- Needed: 800 a year, one for the sight window of each pellet dryer.
- It seals a clear plastic pane against the outside of a curved steel door.
- Datum: the window's centre on the door's face, which is a cylinder of 279.8 mm radius with an upright axis.
- Door: an upright slot 17 mm wide and 170 mm high with round ends, centred on the datum. Pellets lie behind it.
- Pane: 44 mm wide along the curve and 200 mm high, with 4 mm corners, held 0.8 mm off the door.
- Six M4 screws pass through at 3.1° to each side, at heights of −91.5, 0 and +91.5 mm.
- Air behind the pane: up to 160 °C, at most 1.4 kPa above the room.

The seal has to follow a curve, yet the curve is gentle enough for a flat sheet to lie on it. So I cut it flat from closed-cell silicone sponge, which stands the 160 °C, and let the door shape it. A laser cuts it without a tool.

It is 1 mm thick and the pane squeezes it to 0.8 mm, or 20%. Sponge yields that far under about 0.1 MPa, which over its 5900 mm² makes 0.6 kN, or 100 N for each screw. Solid rubber this thin and wide has nowhere to bulge, and the screws could hardly squeeze it. Its outline follows the pane, with 4 mm corners, so nothing shows beyond the edge. The opening repeats the door's slot, 17 × 170 mm, so there is no ledge for dust.

That leaves a land of 13.5 mm on each side. The 4.5 mm screw holes sit near its middle, with more than 4 mm of rubber both toward the slot and toward the outside. The seal therefore runs unbroken between the pellets and the screws.

CAD program (build123d, mm):

```python
"""Window seal, drawn bent as it lies on the door.

The origin is on the axis of the door's curve, level with the window's centre, which lies at y = -DOOR_R1; z is up and -y points out of the door.
"""

import math
from build123d import *

PAD_T = 4.76
CLEAR = {3: 3.4, 4: 4.5, 5: 5.5, 6: 6.6, 8: 9, 12: 12.5, 16: 16.4, 20: 20.4}  # clearance holes
BARREL_R = 275
LINER_R = 262
DOOR_R1 = BARREL_R + PAD_T
WINDOW_W = 44
WINDOW_H = 200
WINDOW_CORNER = 4
SLOT_W, SLOT_H = 17, 170
WINDOW_SCREW_AT, WINDOW_SCREW_PITCH = 3.1, 91.5
WINDOW_SEAL_T = 1
WINDOW_SQUEEZE = 0.2
PANE_R = DOOR_R1 + WINDOW_SEAL_T - WINDOW_SQUEEZE
LID_R = 297
ADD = Mode.ADD
CUT = Mode.SUBTRACT


def corners(w, h, at=(0, 0)):
    return [(at[0] + i * w / 2, at[1] + j * h / 2) for i, j in ((-1, -1), (1, -1), (1, 1), (-1, 1))]


def oblong(w, h, r=0, at=(0, 0)):
    return [(u, v, r) for u, v in corners(w, h, at)]


def outline(points):
    """A sketch through corners (u, v) or (u, v, radius)."""
    runs = []
    for before, here, after in zip(points[-1:] + points[:-1], points, points[1:] + points[:1]):
        p = Vector(*here[:2])
        if len(here) > 2 and here[2]:
            a, b = (Vector(*before[:2]) - p).normalized(), (Vector(*after[:2]) - p).normalized()
            r, half = here[2], math.radians(a.get_angle(b)) / 2
            runs.append((p + a * (r / math.tan(half)), p + (a + b).normalized() * (r / math.sin(half) - r), p + b * (r / math.tan(half))))
        else:
            runs.append((p,))
    edges = []
    for run, following in zip(runs, runs[1:] + runs[:1]):
        if len(run) == 3:
            edges.append(Edge.make_three_point_arc(*run))
        if (following[0] - run[-1]).length > 1e-6:
            edges.append(Edge.make_line(run[-1], following[0]))
    return Face(Wire(edges))


def prism(points, start, end, along="Z", mode=ADD):
    """Extrudes a sketch along X (drawn in y, z), Y (in x, z) or Z (in x, y)."""
    plane, way = {"X": (Plane.YZ, (1, 0, 0)), "Y": (Plane.XZ, (0, 1, 0)), "Z": (Plane.XY, (0, 0, 1))}[along]
    extrude(Pos(Vector(way) * start) * (plane * outline(points)), end - start, dir=way, mode=mode)


def bores(d, locations, reach=10):
    """Holes along the z of each location, to both sides."""
    with Locations(*locations):
        Cylinder(d / 2, 2 * reach, mode=CUT)


def swung(points, first, last, mode=ADD):
    """Revolves a section (r, z) between two angles counted from the front."""
    revolve(Rot(0, 0, first - 90) * (Plane.XZ * outline(points)), Axis.Z, last - first, mode=mode)


def wall(r0, r1, z0, z1):
    return [(r0, z0), (r1, z0), (r1, z1), (r0, z1)]


def frame(origin, x, z):
    return Plane(origin, x_dir=x, z_dir=z).location


def on_barrel(angle, r, z):
    """A place on a cylinder about the z axis: x along its curve, to the right as seen from outside, y up, z outward."""
    return Rot(0, 0, angle) * frame((0, -r, z), (1, 0, 0), (0, -1, 0))


def window_screws(r, z):
    return [on_barrel(s * WINDOW_SCREW_AT, r, z + k * WINDOW_SCREW_PITCH) for s in (-1, 1) for k in (-1, 0, 1)]


def sight_slot(z, grow=0):
    prism(oblong(SLOT_W + 2 * grow, SLOT_H + 2 * grow, SLOT_W / 2 + grow, (0, z)), -LID_R, 10 - LINER_R, "Y", CUT)


def curved_plate(r0, r1, half, high, corner, middle=0):
    """A rolled plate with round corners, half degrees to each side of the angle middle."""
    with BuildPart() as part:
        swung(wall(r0, r1, -high / 2, high / 2), middle - half, middle + half)
        fillet(part.edges().filter_by(lambda e: e.length < 2 * (r1 - r0)), corner)
    return part.part


r = DOOR_R1
t = WINDOW_SEAL_T
slotted = True

with BuildPart() as part:
    add(curved_plate(r, r + t, math.degrees(WINDOW_W / 2 / PANE_R), WINDOW_H, WINDOW_CORNER))
    bores(CLEAR[4], window_screws(r, 0))
    if slotted:
        sight_slot(0)

result = part.part
```
